- Guides the upper edges of two sliding doors at one end of a hood. The doors' weight rests on another track below.
- It hangs under a rail 40 mm wide with a slot 8.2 mm wide along its middle, which takes M5 nuts. It fits between two posts 850 mm apart.
- The doors are 6 mm thick and run 12 mm to each side of the rail's centreline. Shut, their tops stand 12 mm below the rail. To come out, each door must rise a further 5 mm.
- The track may reach 20 mm below the rail.
- On its face toward the hood's inside it carries two door switches, centred 220 and 630 mm from one post. Each has two holes for M3, 36 mm apart and 3.5 mm below the rail; the screws reach 6 mm in.
- A hand may push a door sideways with 50 N.
- 50 tracks a year, wiped with disinfectant.

A constant section suits two parallel doors, so the track is grooved 6063-T6 profile, 40 x 18 mm, sawn to length and anodised. At 850 mm it would have no play between the posts, and a cut 0.5 mm over would jam. So it is 849 mm long, which leaves 0.5 mm at each end. The holes are placed from the posts, which keeps the switches over the middles of the shut doors; from the track's own ends they measure 0.5 mm less.

The grooves are 7 mm wide for 6 mm doors, and 11 mm deep. A shut door stands 6 mm inside, and the other 5 mm are its lift. That leaves 7 mm of solid back, and the M3 threads for the switches lie in its middle, 3.5 mm below the rail and 7 mm deep.

Between the two door grooves runs a third, in which no door slides. The two M5 fixing holes lie there, 120 mm from each post. Their counterbores go 14 mm deep, so the heads stay out of the doors' way, with 4 mm of metal under them.

The outer walls are 4.5 mm thick. A push of 50 N at the lip, spread over 50 mm, gives 50 x 11 / (50 x 4.5² / 6) = 3.3 MPa.

The model, in build123d:

```python
"""Top end track, its length on z. It is drawn upside down: the rail lies on y = 0, +y points down from it, and +x toward the hood's inside."""

from collections import namedtuple
from functools import cache
from build123d import *

P = 40
DEPTH = 930
SPAN_Y = DEPTH - 2 * P
TRACK_H, GROOVE, GROOVE_PITCH = 18, 7, 12
TOP_GROOVE = 11
TRACK_PLAY = 0.5  # to the post at each end; the holes are measured from the posts, at z = 0 and SPAN_Y
END_DOOR = 440
INTERLOCK = (50, 14, 10)
INTERLOCK_PITCH = 36
UP = (0, 0, 1)
DOWN = (0, 0, -1)
FRONT = (0, -1, 0)
CUT = Mode.SUBTRACT
PITCH = {2.5: 0.45, 3: 0.5, 4: 0.7, 5: 0.8, 6: 1, 8: 1.25, 12: 1.75, 20: 1.5}
TAP_DRILL = {2.5: 2.05, 3: 2.5, 4: 3.3, 5: 4.2, 6: 5, 8: 6.8, 12: 10.2}
CLEARANCE = {2.5: 2.9, 3: 3.4, 4: 4.5, 5: 5.5, 6: 6.6, 8: 9}
HEAD_ROOM = {2.5: 5, 3: 6.5, 4: 8, 5: 10, 6: 11, 8: 14}
DRILL_POINT = 0.3  # of the diameter, at 118 degrees
Bore = namedtuple("Bore", "at along d depth blind tap tap_depth seat seat_depth sink ream", defaults=(False, 0, 0, 0, 0, 0, False))


def tapped(at, along, m, depth, blind=True):
    return Bore(at, along, TAP_DRILL[m], depth + 3 * PITCH[m] * blind, blind, m, depth)


def cleared(at, along, m, depth, seat_depth=0):
    """A clearance hole, counterbored if a depth is given for the head."""
    return Bore(at, along, CLEARANCE[m], depth, seat=HEAD_ROOM[m] * bool(seat_depth), seat_depth=seat_depth)


def place(at, z=UP, x=None):
    return Location(Plane(origin=at, z_dir=z, x_dir=x) if x else Plane(origin=at, z_dir=z))


def drill(bores):
    """Cuts the holes from the piece that is being built."""
    cutters = []
    for b in bores:
        r = b.d / 2
        mouth = [(r, 0)]
        if b.tap:
            mouth = [(b.tap / 2, 0), (b.tap / 2, b.tap_depth), (r, b.tap_depth)]
        elif b.seat:
            mouth = [(b.seat / 2, 0), (b.seat / 2, b.seat_depth), (r, b.seat_depth)]
        if b.sink:
            mouth[:1] = [(b.sink / 2, 0), (mouth[0][0], b.sink / 2 - mouth[0][0])]
        end = [(r, b.depth)] if mouth[-1][1] < b.depth else []
        outline = [(0, 0), *(mouth if end else mouth[:-1]), *end, (0, b.depth + DRILL_POINT * b.d * b.blind)]
        section = Face(Wire.make_polygon([(radius, 0, z) for radius, z in outline]))
        cutters.append(Solid.revolve(section, 360, Axis.Z).moved(place(b.at, b.along)))
    add(cutters, mode=CUT)


def both(size):
    return (-size / 2, size / 2)


def spread(first, last, count):
    return [first + (last - first) * k / (count - 1) for k in range(count)]


@cache
def track_section(deep):
    with BuildSketch() as section:
        Rectangle(P, TRACK_H, align=(Align.CENTER, Align.MIN))
        with Locations((0, TRACK_H)):
            with GridLocations(GROOVE_PITCH, 1, 3, 1):
                Rectangle(GROOVE, 2 * deep, mode=CUT)
    return section.sketch


def track_holes(length, count):
    return [cleared((0, TRACK_H, s), FRONT, 5, TRACK_H, TOP_GROOVE + 3) for s in spread(120, length - 120, count)]


END_TRACK_HOLES = track_holes(SPAN_Y, 2)
END_SHUT = SPAN_Y / 2 - END_DOOR / 2
END_SHUTS = (-END_SHUT, END_SHUT)
INTERLOCK_Y = (TRACK_H - TOP_GROOVE) / 2
INTERLOCK_SCREWS = [cleared((x, 0, INTERLOCK[2]), DOWN, 3, INTERLOCK[2]) for x in both(INTERLOCK_PITCH)]


def interlock_taps(length, shuts, side):
    """In the solid back of a top track, over the middle of each shut door."""
    return [tapped((side * P / 2, INTERLOCK_Y, length / 2 + s + b.at[0]), (-side, 0, 0), 3, 7) for s in shuts for b in INTERLOCK_SCREWS]


TOP_END_TRACK_HOLES = END_TRACK_HOLES + interlock_taps(SPAN_Y, END_SHUTS, 1)


def track(deep, length, bores):
    with BuildPart() as bar:
        extrude(Pos(0, 0, TRACK_PLAY) * track_section(deep), amount=length - 2 * TRACK_PLAY)
        drill(bores)
    return bar.part


@cache
def make_top_end_track():
    return track(TOP_GROOVE, SPAN_Y, TOP_END_TRACK_HOLES)


result = make_top_end_track()
```
